A walking robot's nylon sole needs grip on dusty floors and stair edges. One foot presses with 1,150 N and must not feel spongy, because the ankle balances on it.

The sole's flat underside, with its centre as datum, is 180 mm in x and 290 mm in y. Both ends slope back 8 mm between x = 48 and 52, with radii of 3 and then 4 mm, and stay set back to x = 90. Corners have 10 mm radius at x = -90 and 12 mm at x = 90.

The underside is open in places: hollow cores, some 9,100 mm² in all, must be kept free of dirt. Two distance sensors look down through 18 mm holes at (68, ±96). Four countersunk M4 screws, heads 9 mm across, at x = -68 and 38, y = ±128, must stay within reach of a key. Ten a year, replaced when worn.

Natural rubber grips well on dry floors and is sold as flat sheet, so the tread is simply cut out, with no mould. It is glued on with contact cement and can be peeled off when worn.

It is 2 mm thick. More rubber would wear longer but would also squash more under the edge of the foot, which the ankle would have to correct. The cores leave some 41,500 mm² of the sheet backed, and over that the load is only 0.028 MPa.

The outline follows the sole exactly, steps included: an overhanging lip would catch on stair edges and start to peel. The sheet runs unbroken over the hollow cores and closes them.

There are only six holes. Two of 18 mm match the sensors' view, and four of 10 mm let the 9 mm screw heads and a key through, so the sole comes off without lifting the tread.

The part in build123d (millimetres):

```python
"""Tread. z = 0 is its ground face; the sole's underside, the brief's datum, lies on its top face at z = 2."""

import math
from functools import cache
from build123d import *

SOLE_L = 290
SOLE_W = 180
SOLE_STRIP = 42
SOLE_STEP = 8
TREAD = 2
EYE_AT = ((68, 96), (68, -96))
X = Vector(1, 0, 0)
Z = Vector(0, 0, 1)
UNDER = (Align.CENTER, Align.CENTER, Align.MAX)
CUT = Mode.SUBTRACT


def on(out, points):
    """Places at these points of a face that looks along out."""
    return [Plane(origin=p, z_dir=out).location for p in points]


def wrapped(*circles):
    """The outline of a string laid anticlockwise round circles (x, y, r): a negative r is a hollow, 0 a corner."""
    normals = []
    for (x0, y0, r0), (x1, y1, r1) in zip(circles, circles[1:] + circles[:1]):
        lean = math.acos(max(-1, min(1, round((r0 - r1) / math.hypot(x1 - x0, y1 - y0), 12))))
        normals.append(math.atan2(y1 - y0, x1 - x0) - lean)
    touch = lambda c, a: Vector(c[0] + c[2] * math.cos(a), c[1] + c[2] * math.sin(a))
    with BuildSketch(mode=Mode.PRIVATE) as sketch:
        with BuildLine():
            for k, c in enumerate(circles):
                way = math.copysign(1, c[2])
                sweep = way * ((way * (normals[k] - normals[k - 1])) % math.tau)
                start, end, onward = touch(c, normals[k - 1]), touch(c, normals[k]), touch(circles[(k + 1) % len(circles)], normals[k])
                if (end - start).length > 1e-5:
                    ThreePointArc(start, touch(c, normals[k - 1] + sweep / 2), end)
                if (onward - end).length > 1e-5:
                    Line(end, onward)
        make_face()
    return sketch.sketch


def rounded(*corners):
    """An anticlockwise polygon (x, y, corner radius)."""
    circles = []
    for before, (x, y, r), after in zip(corners[-1:] + corners[:-1], corners, corners[1:] + corners[:1]):
        a, b = Vector(before[0] - x, before[1] - y).normalized(), Vector(after[0] - x, after[1] - y).normalized()
        centre = Vector(x, y) + (a + b) * (r / abs(a.cross(b).Z))
        circles.append((centre.X, centre.Y, r if a.cross(b).Z < 0 else -r))
    return wrapped(*circles)


def slab(sketch, start, end, along=Z, mode=Mode.ADD):
    """Extrudes a sketch between two values of an axis. Its coordinates are (x, y) along Z, (y, z) along X, (x, z) along Y."""
    plane = Plane.XY if along == Z else Plane.YZ if along == X else Plane.XZ
    extrude(Pos(along * min(start, end)) * (plane * sketch), abs(end - start), dir=along, mode=mode)


def drill(places, d, depth):
    with Locations(*places):
        Cylinder(d / 2, depth, align=UNDER, mode=CUT)


SOLE_SCREWS = [(x, y) for x in (-68, 38) for y in (-128, 128)]


def sole_outline():
    x, y, strip = SOLE_W / 2, SOLE_L / 2, SOLE_W / 2 - SOLE_STRIP
    return rounded((-x, -y, 10), (strip, -y, 3), (strip + 4, SOLE_STEP - y, 4), (x, SOLE_STEP - y, 12), (x, y - SOLE_STEP, 12), (strip + 4, y - SOLE_STEP, 4), (strip, y, 3), (-x, y, 10))


@cache
def make_tread():
    with BuildPart() as tread:
        slab(sole_outline(), 0, TREAD)
        drill(on(Z, [(x, y, TREAD) for x, y in EYE_AT]), 18, TREAD)
        drill(on(Z, [(x, y, TREAD) for x, y in SOLE_SCREWS]), 10, TREAD)
    return tread.part


result = make_tread()
```
